Left half of the body of a small walking toy; it carries motor, gears and legs. Datum: seam plane and output axis; places are (rearward, upward) in mm.

- Output sleeve, 5.3 mm, turns at (0, 0).
- Three fixed steel shafts, 1.5 × 29 mm, centred on the seam: (11.6, −14.0), (8.5, −4.7), (1.5, −11.5). Their gears end 3.2 mm right, 5.8 left and 2.8 left of the seam. A 15.5 mm wheel on the second shaft runs beside the first shaft, from the seam to 2 mm left.
- Motor, 6 × 15 mm, at (19.1, −8.1), its rear end 10.3 mm left of the seam.
- Fixed crank axle, 4.5 mm, at (−17.7, −16.1); a 6.6 mm gear hub turns on it, down to 11.15 mm from the seam.
- Snap peg of the idler, 4.4 mm, at (−4.8, −19.3), its 7 mm collar seated 14.8 mm from the seam. Spare sockets for the same peg, for the kit's other figures, at (−17.6, −2.4) and (19.9, 0.6).
- Screws 2.2 × 8 from the right, heads seated 5.3 mm right of the seam: (−11.5, −3.7), (25.1, −11.8), (4.5, −23.2).
- Outer gears start 16.25 mm from the seam.
- Held between the halves, where they pass the wall (second size across the body): tongues of the neck, 7.2 × 6.2 mm, at (−20.7, −1.7), chest plate, 5.2 × 3.8, at (−23.1, −9.0), rear bracket, 7.2 × 5.85, at (27.3, −16.0), and panel hinge, 5.4 × 3.85, at (−9.9, 6.7); lead socket, 6.2 × 7.4, at (25.4, −0.8).
- A hand presses on the back with 30 N.
- 50,000 a year.

Motor, shafts, axle, pegs and screws all lie across the body, so the shell is moulded in ABS and opens in that direction. All bearings, sockets and bosses then come from the tool without slides. The wall is 1.5 mm with 1 degree of draft, and the side stands 16 mm from the seam, just inside the gears. What stands proud of the back and of the round front is cored from the inside to the same 1.5 mm. Left solid, the raised band would be up to 3.4 mm thick from 16 to 22 mm rearward, the catch behind it about 3 mm, the two lugs under the front 3.5 mm and the low pads on the back up to 2.4 mm; they would show sink marks and cool slowly. The cores open towards the seam, so they need no slides. The narrowest, in the catch, is 0.8 mm wide at the seam and stands out only 1.5 mm.

The shaft bosses reach to 0.2 mm from the gears. Their pockets narrow to the shaft's size, so only the gears have play. One boss is halved where a wheel passes it.

The motor sits in a slit cradle. Three ribs close to 5.91 mm and grip the 6 mm can, and a shoulder stops its end.

A 7.1 mm well takes the crank gear's hub and lets its bearing reach deep into the body. A flatted hole in the well's floor keeps the axle from turning.

Three spigots cross the seam by 3.8 mm. They locate the other half and give each screw a grip of 6.5 mm, point included. The peg sockets are open behind a ledge, where barbs can catch.

The part in build123d (millimetres):

```python
"""Left shell."""

from functools import cache
from math import acos, atan2, cos, degrees, radians, sin, sqrt, tan
from build123d import *

def way(angle, length=1.0):
    """A step of that length at that angle in a sketch."""
    return Vector(cos(radians(angle)), sin(radians(angle))) * length


def heading(step):
    return degrees(atan2(step.Y, step.X))


DRAFT = 1
SLIGHT = 0.6  # draft of bosses, wells and pockets
RUN = 0.25  # play of a plastic pivot, on the diameter
SNUG = 0.03  # light interference against rattle, where stops or barbs do the holding
SEAT = 0.075  # play on each side of a trapped tongue
CRUSH, CRUSH_D = 0.04, 0.8  # crush ribs take up that play: their bite and their diameter
FLOAT = 0.2  # end play between the two shells
LEAD = 0.3  # lead-in chamfers
PIN_D = 4.5
PEG_D = 4.4
SOCKET_L = 5
COLLAR_D, COLLAR_T = 7, 1.3
BARB_W = 5.35
BODY_X, BODY_EDGE = 16, 0.8
WALL = 1.5
DRUM, DRUM_R = Vector(-6, -10.3), 18.2
BACK_CORNER = Vector(22.8, 5.7)
REAR_TILT, REAR_FACE = 28, 22
RUMP = BACK_CORNER + way(REAR_TILT - 90, REAR_FACE)
BELLY_CORNER = RUMP + way(REAR_TILT + 180, 31)
BAND_X = 7.5
BAND = [(-7, 7), (-3.5, 9.8), (5, 9.8), (22, 7.3), (23.5, 3), (-7, 3)]
BAND_ROOM_END = [(22, 7.3), (23.8, 2), (-7, 2)]
BACK_PADS = [  # outline, half width
    ([(6, 9), (6, 10.2), (13, 9.3), (13, 8)], 6.3),  # hatch
    ([(9, 6), (10, 7.2), (21.6, 6.7), (22, 5.2)], 11.5),  # shoulder
    ([(21.4, 6.3), (23.6, 7.4), (25.4, 4), (23.2, 3)], 7),  # rear catch
]
BACK_ROOMS = [  # the hollows under them, which leave the wall's thickness and open into the body
    ([(7.5, 6.5), (7.5, 8.5), (11.5, 8), (11.5, 6.5)], 4.8),  # hatch
    ([(10, 3), (10.7, 5.7), (20.4, 5.2), (21, 3)], 10),  # shoulder
    ([(20.3, 4), (23, 5.4), (23.3, 4.7), (20.7, 3.3)], 5.5),  # rear catch
]
GROOVES_Y, GROOVE_W, GROOVE_DEEP, GROOVE_FROM = (3.5, 5.2, 6.9), 0.9, 0.35, 8.5
BELLY_LUGS = [(217, 4.5, 3), (232, 4, 4.5)]  # angle on the drum, length, half width
LUG_HIGH, LUG_EDGE = 2, 0.5
FIELD_DEEP = 0.35
REAR_FIELD = [(27.6, -6.2), (31, -12.8), (19, -19.2), (16.5, -14.5), (24, -7.5)]
FRONT_FIELD = [(-12.8, -6.6), (-17.2, -10.8), (-9, -12.5), (-7, -8)]
VENTS, VENT_COUNT, VENT_PITCH, VENT_SIZE = Vector(-12, -9), 3, 1.7, (0.8, 2.6)
FRONT_SOCKET, REAR_SOCKET = Vector(-17.6, -2.4), Vector(19.9, 0.6)
BOSS_WALL, RIB_T = 1.2, 1.2
TONGUE_X, TAB_X = 3, 2  # half depth of the wide and the narrow notches in the seam
MARK_WAY, MARK_FROM, MARK_TO, MARK_W = 296, 5, 9, 2.4  # timing arrow of the left crank, from its axle
INLET = BACK_CORNER + way(REAR_TILT - 90, 7)
INLET_SIZE = (6.2, 7.4)
MODULE = 1.1
SLACK = 0.1
LARGE_Z, SMALL_Z = 24, 12
IDLER_WAY = 256
IDLER = way(IDLER_WAY, MODULE * (LARGE_Z + SMALL_Z) / 2 + SLACK)
CRANK = IDLER + way(IDLER_WAY - 90, MODULE * SMALL_Z + SLACK)
IDLER_PIN_X = BODY_X + 0.1 - COLLAR_T
SOCKETS = [(IDLER, IDLER_PIN_X), (FRONT_SOCKET, BODY_X), (REAR_SOCKET, BODY_X)]  # place, mouth
CRANK_WELL_D = 7.1
CRANK_WELL_X = 11
HIP = Vector(34, -28.6)
STEM_L = (RUMP - HIP).dot(way(REAR_TILT + 90)) - SEAT
EYE_AT, TONGUE_W = 19, 7.2
FINE = 0.5
MOTOR_Z, PINION_Z, WHEEL_Z = 8, 9, 30
STAGE, MOTOR_STAGE = (FINE * (z + WHEEL_Z) / 2 for z in (PINION_Z, MOTOR_Z))
FOURTH_WAY, THIRD_WAY, FIRST_WAY, MOTOR_WAY = -29, -136, -71.5, 38
SECOND = FOURTH = way(FOURTH_WAY, STAGE)
THIRD = FOURTH + way(THIRD_WAY, STAGE)
FIRST = SECOND + way(FIRST_WAY, STAGE)
MOTOR = FIRST + way(MOTOR_WAY, MOTOR_STAGE)
WHEEL_T = 2
PINION_L = 3.2
GEAR_HUB_L = 0.6
GEAR_L = WHEEL_T + PINION_L + GEAR_HUB_L
FIRST_X = -9
SECOND_X = -6
THIRD_X = -3
FOURTH_X = 0
SHAFTS = [(FIRST, FIRST_X, FIRST_X), (SECOND, SECOND_X, FOURTH_X), (THIRD, THIRD_X, THIRD_X)]  # place, rightmost and leftmost gear
SHAFT_D = 1.5
SHAFT_L = 29
SHAFT_BOSS_D = 4
SHAFT_CHAMFER = 0.2
SLEEVE_D = 5.3
BEARING_X = 10.5
MOTOR_D = 6
MOTOR_L = 15
MOTOR_X = -4.7
CRADLE_X = 3
CRADLE_SLOT = 3.4
CRADLE_WAY = 100
CRADLE_WEB = 3.2
CRADLE_RIBS, CRADLE_RIB_W, CRADLE_GRIP, SHOULDER_D = 3, 1.4, 0.09, 4.8
CHEEK, FRONT_TILT = Vector(-24.5, 45.6), -12
NECK = [  # top and bottom of each step's front edge, its top at the rear, half width, bevel
    ((3.4, -0.9), (3.6, -13.4), (9, -0.9), 3.5, 1.3),
    ((2.9, -12.7), (3.6, -18.8), (9, -11.8), 4, 1.5),
    ((2.5, -18), (3.7, -25.1), (10, -16.5), 4.5, 1.7),
    ((2.4, -24.3), (4.6, -32.4), (11, -20.7), 5, 1.9),
    ((3.4, -31.5), (7.2, -40.7), (13, -26.8), 5.5, 2.1),
    ((5.9, -39.8), (9.9, -49.4), (15, -34), 6, 2.1),
]
NECK_EYE = Vector(23, -45.5)
NECK_TONGUE = (7.4, 6.4)
CHEST_BACK = 7.2
CHEST_TOP = -46.5
CHEST_BAR = 6.2
SHIELD_BACK = [(12.2, -60.4), (11.2, -55), (11, -53.2), (CHEST_BACK, CHEST_TOP - CHEST_BAR)]
CHEST_EYE = Vector(17.7, -53.1)
CHEST_TONGUE_W = 5.4
CHEST_POST_D = 3
SCREWS = [CHEEK + NECK_EYE.rotate(Axis.Z, FRONT_TILT), HIP + way(REAR_TILT + 90, EYE_AT), Vector(4.5, -23.2)]
TO_WALL = [95, REAR_TILT - 90, heading(BELLY_CORNER - SCREWS[2])]
PILOT_D = 1.5
PILOT_X = 12.5
SPIGOT_D = 4.4
SPIGOT_L = 0.8
WELL_WALL = 1.15
SPIGOT_X = TONGUE_X + SPIGOT_L
PANEL_TILT, HINGE_R = 10, 25
HINGE = DRUM + way(90 + PANEL_TILT, HINGE_R)
FOOT_NECK_W = 5.4
FOOT_AT = -0.9
FRONT = Location(CHEEK, (0, 0, FRONT_TILT))
REAR = Location(HIP, (0, 0, REAR_TILT))
TOP = Location(HINGE, (0, 0, PANEL_TILT))


def level(z):
    return Plane.XY.offset(z)


def outline(points):
    """A face through these corners that looks along +z."""
    corners = [Vector(p) for p in points]
    area = sum(a.cross(b).Z for a, b in zip(corners, corners[1:] + corners[:1]))
    return Face(Wire.make_polygon(corners if area > 0 else corners[::-1]))


def inset(face, by):
    """The face with its outline moved inwards."""
    return Face(face.outer_wire().offset_2d(-by, kind=Kind.INTERSECTION))


def post(at, d, foot, tip, draft=SLIGHT):
    """A round boss or core of diameter d at its tip, which widens towards its foot."""
    r = d / 2 + abs(tip - foot) * tan(radians(draft))
    base = Plane((*tuple(at)[:2], foot), z_dir=(0, 0, tip - foot))
    return Solid.make_cone(r, d / 2, abs(tip - foot), base) if draft else Solid.make_cylinder(r, abs(tip - foot), base)


def bore(at, d, mouth, floor, lead=LEAD, draft=0):
    """A hole of diameter d at its floor, with a lead-in at its mouth."""
    return post(at, d, mouth, floor, draft) + post(at, d, mouth, mouth + (lead if floor > mouth else -lead), 45)


def peg(at, d, foot, tip, lead=LEAD, draft=0):
    """A peg of diameter d behind the lead-in at its tip."""
    neck = tip - (lead if tip > foot else -lead)
    return post(at, d, foot, neck, draft) + post(at, d - 2 * lead, neck, tip, 45)


def socket(at, mouth, toward):
    """The hole for a snap pin's peg, up to the ledge that its barbs catch."""
    return bore(at, PEG_D, mouth, mouth + toward * SOCKET_L, draft=SLIGHT)


def block(size, foot, tip, at=(0, 0), turn=0.0, draft=SLIGHT):
    """A rectangular boss or core of that size at its foot, which narrows towards its tip."""
    rectangle = lambda less, z: Location((*tuple(at)[:2], z), (0, 0, turn)) * Face.make_rect(size[0] - less, size[1] - less).outer_wire()
    return Solid.make_loft([rectangle(0, foot), rectangle(2 * abs(tip - foot) * tan(radians(draft)), tip)], True)


def body_face():
    """The side view of the body: a round front, a flat back and a square rump."""
    top, low = (DRUM + way(heading(c - DRUM) + s * degrees(acos(DRUM_R / (c - DRUM).length)), DRUM_R) for c, s in ((BACK_CORNER, 1), (BELLY_CORNER, -1)))
    corners = [low, BELLY_CORNER, RUMP, BACK_CORNER, top]
    return Face(Wire([Edge.make_three_point_arc(top, DRUM + way(180, DRUM_R), low), *(Edge.make_line(a, b) for a, b in zip(corners, corners[1:]))]))


def band_room(wall):
    """The hollow under the band on the back."""
    return inset(outline([BAND[0], BAND[1], BAND[2], *BAND_ROOM_END]), wall)


def shaft_pocket(at, mouth):
    """It narrows to the shaft's size at its floor, so that only the gears have play."""
    return bore(at, SHAFT_D, mouth, SHAFT_L / 2 + FLOAT, SHAFT_CHAMFER, SLIGHT)


def beside_wheel(at, wheel, tip, end):
    """The half of a shaft's boss that gives way to the wheel beside it, from the boss's tip to end."""
    towards = heading(wheel - at)
    return block((SHAFT_BOSS_D + 1,) * 2, tip - FLOAT, end, at + way(towards, SHAFT_BOSS_D / 2 + 0.5), towards)


def tie(at, outward, width, length=12):
    """A web from a screw's boss into the wall beside it."""
    web = block((length, width), BODY_X - WALL, TONGUE_X, at + way(outward, length / 2), outward)
    return web & Solid.extrude(inset(body_face(), WALL / 2), (0, 0, BODY_X))


def notch(length, width, half, ribs_at=()):
    """A notch in both halves of a seam; crush ribs at these two places along its sides grip a tongue that is SEAT narrower on each."""
    room = Solid.make_box(length, width, 2 * half, Plane((-length / 2, -width / 2, -half)))
    for side, along in zip((1, -1), ribs_at):
        room -= post((along, side * (width / 2 - SEAT - CRUSH + CRUSH_D / 2)), CRUSH_D, -half - 1, half + 1, 0)
    return room


def neck_notch():
    """The screws clamp the neck's tongue between the floors of this notch, and its ribs bite at the middle of the wall."""
    drum = (DRUM - CHEEK).rotate(Axis.Z, -FRONT_TILT)
    top, low = (drum.X - sqrt((DRUM_R - WALL / 2) ** 2 - (NECK_EYE.Y + side * NECK_TONGUE[0] / 2 - drum.Y) ** 2) for side in (1, -1))
    middle = (top + low) / 2
    high, thick = (size - 2 * (middle - NECK[-1][0][0]) * tan(radians(SLIGHT)) for size in NECK_TONGUE)
    return FRONT * Pos(middle, NECK_EYE.Y) * notch(4 * WALL, high + 2 * SEAT, (thick - SNUG) / 2, (top - middle, low - middle))


def seam_notches():
    """What passes between the shells: four tongues and the socket of the leads."""
    inlet = block((2 * WALL, INLET_SIZE[0] + 2 * SEAT), 0, INLET_SIZE[1] / 2 + SEAT, INLET - way(REAR_TILT, WALL / 2), REAR_TILT)
    return [
        neck_notch(),
        REAR * Pos(0, STEM_L + WALL / 2) * notch(TONGUE_W + 2 * SEAT, 2 * WALL, TONGUE_X),
        TOP * Pos(FOOT_AT, DRUM_R - HINGE_R - WALL / 2) * notch(FOOT_NECK_W + 2 * SEAT, 2 * WALL, TAB_X),
        FRONT * Pos(SHIELD_BACK[0][0] + 0.5, CHEST_EYE.Y) * notch(2 * WALL + 0.4, CHEST_TONGUE_W + SEAT, TAB_X),
        inlet,
    ]


def oval(width, thickness, start, end):
    """A bar along z with two flats, as wide as a pin's barbs."""
    with BuildPart(mode=Mode.PRIVATE) as bar:
        with BuildSketch(level(start)):
            SlotOverall(width, thickness)
        extrude(amount=end - start)
    return bar.part


def timing_arrow(angle):
    """Sunk in the shell's side: the crank gear goes on with its boss over it."""
    foot = CRANK + way(angle, MARK_FROM)
    corners = [foot + way(angle + 90, MARK_W / 2), foot + way(angle - 90, MARK_W / 2), CRANK + way(angle, MARK_TO)]
    return Solid.extrude(Pos(0, 0, BODY_X) * outline(corners), (0, 0, -FIELD_DEEP))


@cache
def shell_blank():
    """What both shells share, drawn for the left one: the seam on z = 0."""
    inner = BODY_X - WALL
    well_back = CRANK_WELL_X - WALL
    with BuildPart() as shell:
        extrude(body_face(), BODY_X, taper=DRAFT)
        fillet(shell.edges().group_by(Axis.Z)[-1], BODY_EDGE)
        extrude(outline(BAND), BAND_X, taper=DRAFT)
        for points, half_width in BACK_PADS:
            extrude(outline(points), half_width, taper=DRAFT)
        for angle, length, half_width in BELLY_LUGS:
            with BuildSketch():
                with Locations(DRUM + way(angle, DRUM_R)):
                    RectangleRounded(2 * LUG_HIGH, length, LUG_EDGE, rotation=angle)
            extrude(amount=half_width, taper=DRAFT)
        extrude(inset(body_face(), WALL), inner, taper=DRAFT, mode=Mode.SUBTRACT)
        extrude(band_room(WALL), BAND_X - WALL, taper=DRAFT, mode=Mode.SUBTRACT)

        # Cores under the pads and in the lugs, against sink marks
        for points, half_width in BACK_ROOMS:
            extrude(outline(points), half_width, taper=DRAFT, mode=Mode.SUBTRACT)
        for angle, length, half_width in BELLY_LUGS:
            add(block((2 * LUG_HIGH, length - 2 * WALL), 0, half_width - WALL, DRUM + way(angle, DRUM_R - WALL), angle, DRAFT), mode=Mode.SUBTRACT)

        # Grooves on the back, sunk fields and vents on the side
        back_tilt = heading(BACK_CORNER - DRUM) + degrees(acos(DRUM_R / (BACK_CORNER - DRUM).length)) - 90
        for y in GROOVES_Y:
            with BuildSketch(level(GROOVE_FROM)):
                with Locations(BACK_CORNER + way(back_tilt, y - BACK_CORNER.X)):
                    Rectangle(GROOVE_W, 2 * (GROOVE_DEEP + GROOVE_FROM * tan(radians(DRAFT))), rotation=back_tilt)
            extrude(amount=BODY_X - GROOVE_FROM, taper=-SLIGHT, mode=Mode.SUBTRACT)
        for field in (REAR_FIELD, FRONT_FIELD):
            extrude(Pos(0, 0, BODY_X) * outline(field), -FIELD_DEEP, mode=Mode.SUBTRACT)
        with BuildSketch(level(BODY_X - FIELD_DEEP)):
            with Locations(VENTS):
                with GridLocations(VENT_PITCH, 0, VENT_COUNT, 1):
                    Rectangle(*VENT_SIZE)
        extrude(amount=FIELD_DEEP)

        # Well for the crank gear's hub, with the axle's seat in its floor
        add(post(CRANK, CRANK_WELL_D + 2 * WELL_WALL, inner, well_back))
        add(bore(CRANK, CRANK_WELL_D, BODY_X, CRANK_WELL_X, draft=SLIGHT), mode=Mode.SUBTRACT)
        add(Pos(CRANK) * oval(BARB_W + 2 * SEAT, PIN_D + SEAT, well_back, CRANK_WELL_X), mode=Mode.SUBTRACT)

        # Sockets for snap pins, all open behind their ledge: the idler's has its collar sunk, and two are spare, for the kit's other figures
        add(post(IDLER, COLLAR_D + RUN + 2 * BOSS_WALL, inner, IDLER_PIN_X - BOSS_WALL))
        add(post(IDLER, COLLAR_D + RUN, BODY_X, IDLER_PIN_X), mode=Mode.SUBTRACT)
        for at, mouth in SOCKETS:
            add(post(at, PEG_D + 2 * BOSS_WALL, inner, mouth - SOCKET_L))
            add(socket(at, mouth, -1), mode=Mode.SUBTRACT)

        # Bearing of the output sleeve
        add(post((0, 0), SLEEVE_D + RUN + 2 * BOSS_WALL, inner, BEARING_X))
        add(bore((0, 0), SLEEVE_D + RUN - 0.1, BEARING_X, BODY_X, draft=SLIGHT), mode=Mode.SUBTRACT)

        # Notches in the seam, and the post for the chest plate's eye
        add(seam_notches(), mode=Mode.SUBTRACT)
        add(post((FRONT * Pos(CHEST_EYE)).position, CHEST_POST_D, inner, 0))
    return shell.part


inner = BODY_X - WALL
motor_end = MOTOR_X + MOTOR_L
blank = shell_blank()
with BuildPart() as shell:
    add(blank)
    add(timing_arrow(MARK_WAY), mode=Mode.SUBTRACT)

    # Spigots for the screws; their ribs end as shoulders for the eyes of neck and bracket
    add(tie(SCREWS[0], TO_WALL[0] + 180, RIB_T, NECK_TONGUE[0] / 2))
    add(tie(SCREWS[1], heading(MOTOR - SCREWS[1]), CRADLE_WEB, (MOTOR - SCREWS[1]).length - MOTOR_D / 2))
    for at, outward in zip(SCREWS, TO_WALL):
        add(tie(at, outward, RIB_T))
        add(peg(at, SPIGOT_D - 0.1, inner, -SPIGOT_X, draft=SLIGHT))
        add(bore(at, PILOT_D, -SPIGOT_X, PILOT_X, draft=SLIGHT), mode=Mode.SUBTRACT)

    # Bosses that hold the gear shafts and reach to the pinions; one is halved where it passes the fourth wheel
    for at, _, x in SHAFTS:
        add(post(at, SHAFT_BOSS_D, inner, x + GEAR_L + FLOAT))
        add(shaft_pocket(at, x + GEAR_L + FLOAT), mode=Mode.SUBTRACT)
    add(beside_wheel(FIRST, FOURTH, FIRST_X + GEAR_L + FLOAT, FOURTH_X + WHEEL_T + 3 * FLOAT), mode=Mode.SUBTRACT)

    # Slit cradle with three gripping ribs and a shoulder for the motor's can
    add(post(MOTOR, MOTOR_D + LEAD + 2 * BOSS_WALL, inner, CRADLE_X))
    add(post(MOTOR, MOTOR_D + RUN, CRADLE_X, motor_end, DRAFT), mode=Mode.SUBTRACT)
    with BuildSketch(level(motor_end)):
        with Locations(MOTOR):
            with PolarLocations(MOTOR_D / 2, CRADLE_RIBS, CRADLE_WAY + 180 / CRADLE_RIBS):
                Rectangle(BOSS_WALL, CRADLE_RIB_W)
    extrude(amount=CRADLE_X - motor_end, taper=SLIGHT)
    add(bore(MOTOR, MOTOR_D - CRADLE_GRIP, CRADLE_X, motor_end), mode=Mode.SUBTRACT)
    add(post(MOTOR, SHOULDER_D, motor_end, inner), mode=Mode.SUBTRACT)
    with BuildSketch(level(CRADLE_X)):
        with Locations(MOTOR + way(CRADLE_WAY, MOTOR_D / 2)):
            Rectangle(MOTOR_D - 2, CRADLE_SLOT, rotation=CRADLE_WAY)
    extrude(amount=inner - CRADLE_X, taper=SLIGHT, mode=Mode.SUBTRACT)

result = shell.part
```
